Please design the bottom plate of a tall wheeled robot's base, ten a year. Datum: midway between the drive wheels, x left, y back. Weight down here helps it stand.

Two 8 mm side plates stand on it (M5 threads at x ±194, y −95, 0, 95). A castor hangs under x −88, y −208: plate 90 × 60, M6 screws from below at 74 × 44. Its wheel runs 40 mm off the kingpin and pushes up with as much as 600 N. A 5.2 kg battery, 230 × 78, stands at x −72, y 185 (M5, 190 × 50). A saddle sits at x 100 (M5 at x 74 and 126, y 74 and 120); its 30 mm wide arm swings at the plate's own level from y 48 backwards. The motor controller takes M4 at x −124 and 4, y 92. Brake releases at x ±91, y 0 are reached from below. A plastic body, 420 × 286 at its foot with the corners cut 22 × 9, stands on the plate, with 2.9 mm screws at x ±24 and ±156, y ±132.

Since weight low down is welcome, I take 6 mm mild steel: about 6.4 kg, where aluminium would give 2.2. One laser-cut blank does everything, with no brackets to weld on.

The outline follows the body's foot, 420 × 286, and grows two tongues: one 94 mm wide over the castor, one 230 mm wide under the battery. With the castor's wheel swung outward, its 600 N acts 105 mm from the front tongue's root. With sharp inner corners the section there would be 94 × 6² / 6 = 564 mm³ and the stress 112 MPa, under half of the steel's 235. But such corners raise the stress locally, and the load there comes and goes, so a crack could start. Both corners therefore have a radius of 8 mm; where it runs out into the tongue, 97 mm from the load, the stress is 103 MPa.

A 34 mm slot, open to the rear, lets the arm swing with 2 mm on each side. Two 70 × 54 openings at x ±90 give access to the brake releases and let air in. The castor's M6 and the controller's M4 threads are cut in the plate itself; every other hole is a clearance hole. The plate is powder-coated with its threads plugged.

CAD program (build123d, mm):

```python
"""Chassis floor. x and y count from midway between the drive wheels, z from the ground; the plate's underside lies at z = 85."""

from functools import cache
from build123d import *

CLEAR = {2: 2.4, 2.5: 2.9, 3: 3.4, 4: 4.5, 5: 5.5, 6: 6.6, 8: 9}
FLOOR_Z = 85
FLOOR_T = 6
CHASSIS_X = 190
SIDE_T = 8
SIDE_SCREWS_Y = -95, 0, 95
BODY_WALL = 3
SILL_X = 210
SILL_Y = 143
SILL_FACET = (22, 9)
BODY_FEET_X = (24, 156)
CASTORS = [(-88, -208), (100, 208)]  # kingpins of the front castor and of a rear one, which hangs from the saddle's arm
CASTOR_PLATE = (90, 60)
CASTOR_HOLES = (74, 44)
ROCKER_W = 30
SADDLE_Y = (48, 130)
SADDLE_HOLES = (52, (74, 120))
BATTERY, BATTERY_AT, BATTERY_HOLES = (230, 78, 140), (-72, 185), (190, 50)  # behind the axle and to the right, since the robot tips most easily to its front left, where no castor stands
CONTROLLER_AT = (-60, 92)
CONTROLLER_HOLES = 128
Z = Vector(0, 0, 1)


def grid(u, v):
    return [(a * u / 2, b * v / 2) for a in (-1, 1) for b in (-1, 1)]


def at_z(z, points, dx=0, dy=0):
    return [Vector(x + dx, y + dy, z) for x, y in points]


def rod(at, way, d, length):
    return Solid.make_cylinder(d / 2, length, Plane(Vector(at), z_dir=way))


def drill(points, way, d, depth):
    add([rod(p, way, d, depth) for p in points], mode=Mode.SUBTRACT)


def both(v):
    return -v, v


def outline(points):
    """A polygon in the sketch; a third number is the radius of that corner."""
    face = Face(Wire.make_polygon([p[:2] for p in points]))
    for x, y, r in (p for p in points if len(p) > 2):
        face = face.fillet_2d(r, [face.vertices().sort_by_distance((x, y, 0))[0]])
    add(face)


def symmetric(half):
    """A whole outline from its half at positive x."""
    return [*half, *((-p[0], *p[1:]) for p in reversed(half) if p[0])]


SIDE_MID = CHASSIS_X + SIDE_T / 2
SIDE_SCREWS = [(x, y) for x in both(SIDE_MID) for y in SIDE_SCREWS_Y]
BODY_FEET = [(x, 8 - SILL_Y + BODY_WALL) for x in BODY_FEET_X]
ROCKER_X = CASTORS[1][0]
SADDLE_SCREWS = [(x, y) for x in both(SADDLE_HOLES[0] / 2) for y in SADDLE_HOLES[1]]
CONTROLLER_SCREWS = [(CONTROLLER_AT[0] + x, CONTROLLER_AT[1]) for x in both(CONTROLLER_HOLES / 2)]


def sill_corner(inset=0):
    """(x, y) of the body's foot round its front left corner."""
    return [(SILL_X - SILL_FACET[0] - inset / 5, inset - SILL_Y), (SILL_X - inset, SILL_FACET[1] - SILL_Y + 2 * inset / 3)]


@cache
def make_chassis_floor():
    """Steel: it carries the front castor and the battery on outriggers, and keeps the centre of mass low."""
    (x, y), half = CASTORS[0], sill_corner()
    with BuildPart() as floor:
        with BuildSketch(Plane.XY.offset(FLOOR_Z)) as blank:
            outline(symmetric([*half, *((u, -v) for u, v in reversed(half))]))
            with Locations((x, y - CASTOR_PLATE[1] / 2 - 2)):
                RectangleRounded(CASTOR_PLATE[0] + 4, -y, 6, align=(Align.CENTER, Align.MIN))
            fillet(blank.vertices().sort_by_distance((x, -SILL_Y, 0))[:2], 8)  # the tongue's root, where the castor's load comes and goes
            with Locations((BATTERY_AT[0], BATTERY_AT[1] + BATTERY[1] / 2)):
                RectangleRounded(BATTERY[0], BATTERY_AT[1], 6, align=(Align.CENTER, Align.MAX))
            with GridLocations(180, 0, 2, 1):
                RectangleRounded(70, 54, 15, mode=Mode.SUBTRACT)  # air for the drives, and the way to their brakes' hand releases
            with Locations((ROCKER_X, SADDLE_Y[0] - 3)):
                RectangleRounded(ROCKER_W + 4, SILL_Y, 3, align=(Align.CENTER, Align.MIN), mode=Mode.SUBTRACT)
        extrude(amount=FLOOR_T)
        drill(at_z(FLOOR_Z, SIDE_SCREWS) + at_z(FLOOR_Z, SADDLE_SCREWS, ROCKER_X) + at_z(FLOOR_Z, grid(*BATTERY_HOLES), *BATTERY_AT), Z, CLEAR[5], FLOOR_T)
        drill(at_z(FLOOR_Z, grid(*CASTOR_HOLES), x, y), Z, 6, FLOOR_T)
        drill(at_z(FLOOR_Z, CONTROLLER_SCREWS), Z, 4, FLOOR_T)
        drill([p for u, v in BODY_FEET for p in at_z(FLOOR_Z, grid(2 * u, 2 * v))], Z, CLEAR[3], FLOOR_T)
    return floor.part


result = make_chassis_floor()
```
